A metal cylinder block serves as the electrode that senses liquid in a pipetting head. It must be held firmly in the head's metal chassis without touching it.

Datum: pipette axis, with y to the rear; z = 0 at the head's underside.

- Block: 6.9 mm wide, square-cornered, from z 1 to 44, rear face at y 19.
- Chassis pocket: 8.9 mm wide, floor at y 20, closed at z 46 with 1.6 mm corner radii, open below.
- Two M2 screws pass from the chassis into the block at z 8 and 40.5; insulating shoulder washers keep them off the chassis.
- A light sensor, 3.4 mm wide and 4 mm high, looks through at z 33.3.
- Thrust: 35 N upward from the block into the pocket's closed end.
- Dry room, 15 to 35 °C; the position must not creep.
- 300 pieces a year.

The piece has to insulate and also carry 35 N without creeping. Phenolic laminate does both and mills cleanly, so no tool is needed for 300 a year.

It is a shallow tray: a 1 mm floor behind the block, 1 mm lips along its sides and a 2 mm lip across the top. The lips stand 2 mm forward of the floor, enough to centre the block as a push fit. The thrust goes through the top lip straight into the end of the pocket, so the lip is only squeezed: 35 N / (5.5 x 2 mm) = 3.2 MPa on the flat between its rounded corners.

A round cutter would leave radii where the side lips meet the top lip, and the block's square corners would ride on them. The side lips therefore stop 4 mm short, and the cutter runs out sideways. The outer top corners have a 1.7 mm radius to clear the pocket's 1.6 mm. Two 2.2 mm holes pass the screws, and a 5.5 mm hole passes the sensor's corners.

The part in build123d (millimetres):

```python
"""Block insulator."""

from dataclasses import dataclass
from build123d import *

X, Y, Z = Vector(1, 0, 0), Vector(0, 1, 0), Vector(0, 0, 1)
CUT = Mode.SUBTRACT
PITCH = {1.6: 0.35, 2: 0.4, 2.5: 0.45, 3: 0.5, 4: 0.7, 5: 0.8, 6: 1, 8: 1.25}  # ISO 261 coarse
CLEARANCE = {1.6: 1.8, 2: 2.2, 2.5: 2.7, 3: 3.4, 4: 4.5, 5: 5.5, 6: 6.6}


@dataclass(frozen=True)
class Drilled:
    """A hole from its mouth along a direction. kind: drill, flat (flat bottom), ream or tap; floor: tapped after a flat drill."""

    at: tuple
    along: Vector
    d: float
    depth: float
    kind: str = "drill"
    through: bool = False
    cbore: tuple = (0, 0)
    sink: float = 0
    fine: float = 0
    floor: bool = False

    @property
    def pitch(self):
        return self.fine or PITCH[self.d]

    @property
    def core(self):
        """Size of the drill that goes first."""
        return round(self.d - self.pitch, 2) if self.kind == "tap" else round(self.d - 0.2, 1) if self.kind == "ream" else self.d

    @property
    def core_depth(self):
        return self.depth + (0 if self.through else 1.75 * self.pitch if self.kind == "tap" else 0.6 if self.kind == "ream" else 0)

    @property
    def seat(self):
        """Where the head of a screw in this hole bears."""
        return facing(Vector(self.at) + self.along * self.cbore[1], -self.along)


def clear(at, along, d, depth):
    return Drilled(at, along, CLEARANCE[d], depth, through=True)


def facing(at, way):
    """A place whose z points the given way."""
    return Location(Plane(Vector(at), x_dir=Y if abs(way.X) > 0.9 else X, z_dir=way))


def sketch_plane(axis, level):
    """Sketches across X are drawn in (y, z), across Y in (x, z), across Z in (x, y)."""
    return {"X": Plane.YZ.offset(level), "Y": Plane.XZ.offset(-level), "Z": Plane.XY.offset(level)}[axis]


def outline(corners, plane=Plane.XY):
    """A sketch through corners (u, v) or (u, v, radius)."""
    with BuildSketch(plane) as sketch:
        Polygon(*[c[:2] for c in corners], align=None)
        for u, v, radius in (c for c in corners if len(c) == 3):
            fillet(sketch.vertices().sort_by_distance((u, v, 0))[0], radius)
    return sketch.sketch


def rectangle(u0, u1, v0, v1, radius=0):
    return [(u, v, radius) if radius else (u, v) for u, v in ((u0, v0), (u1, v0), (u1, v1), (u0, v1))]


def mirrored(half):
    """The corners of an outline that is symmetric about u = 0."""
    return half + [(-c[0], *c[1:]) for c in reversed(half) if c[0]]


def pad(axis, corners, start, end, mode=Mode.ADD):
    """Extrudes an outline along an axis, from one level to another."""
    extrude(outline(corners, sketch_plane(axis, start)), end - start, dir={"X": X, "Y": Y, "Z": Z}[axis], mode=mode)


def hollow(at, along, section):
    """Cuts a round hollow of (diameter, depth) from its mouth along a direction."""
    plane = Plane(facing(at, along) * Plane.XZ.location)
    revolve(outline([(d / 2, z) for d, z in section], plane), Axis(at, along), mode=CUT)


def drill(holes):
    """Cuts holes, each with its counterbore or countersink and the drill's point."""
    for hole in holes:
        wide, deep = hole.cbore
        mouth = [(wide, 0), (wide, deep), (hole.d, deep)] if wide else [(hole.sink, 0), (hole.d, (hole.sink - hole.d) / 2)] if hole.sink else [(hole.d, 0)]
        below = [(hole.core, hole.depth), (hole.core, hole.core_depth)] if hole.core_depth > hole.depth else []
        point = 0 if hole.through or hole.floor or hole.kind == "flat" else 0.3 * hole.core
        hollow(hole.at, hole.along, [(0, 0), *mouth, (hole.d, hole.depth), *below, (0, hole.core_depth + point)])


BLOCK_HALF, BLOCK_REAR = 3.45, 19  # half the cylinder block's width, and its rear face
BLOCK_Z = (1, 44)
BLOCK_SCREWS = (8, 40.5)
BARRIER_Z = 33.3
INSULATOR_T = 1
INSULATOR_TOP = 46
BED_Y, BED_HALF = BLOCK_REAR + INSULATOR_T, BLOCK_HALF + INSULATOR_T
INSULATOR_HOLES = [*[clear((0, BLOCK_REAR, z), Y, 2, INSULATOR_T) for z in BLOCK_SCREWS], Drilled((0, BLOCK_REAR, BARRIER_Z), Y, 5.5, INSULATOR_T, through=True)]

lips = BLOCK_REAR - 2
with BuildPart() as insulator:  # a push fit on the block and in the chassis; its top lip takes the block's thrust
    pad("Y", mirrored([(BED_HALF, BLOCK_Z[0]), (BED_HALF, INSULATOR_TOP, 1.7)]), lips, BED_Y)
    pad("Y", rectangle(-BLOCK_HALF, BLOCK_HALF, *BLOCK_Z), lips, BLOCK_REAR, CUT)
    pad("Y", rectangle(-BED_HALF, BED_HALF, BLOCK_Z[1] - 4, BLOCK_Z[1]), lips, BLOCK_REAR, CUT)
    drill(INSULATOR_HOLES)

result = insulator.part
```
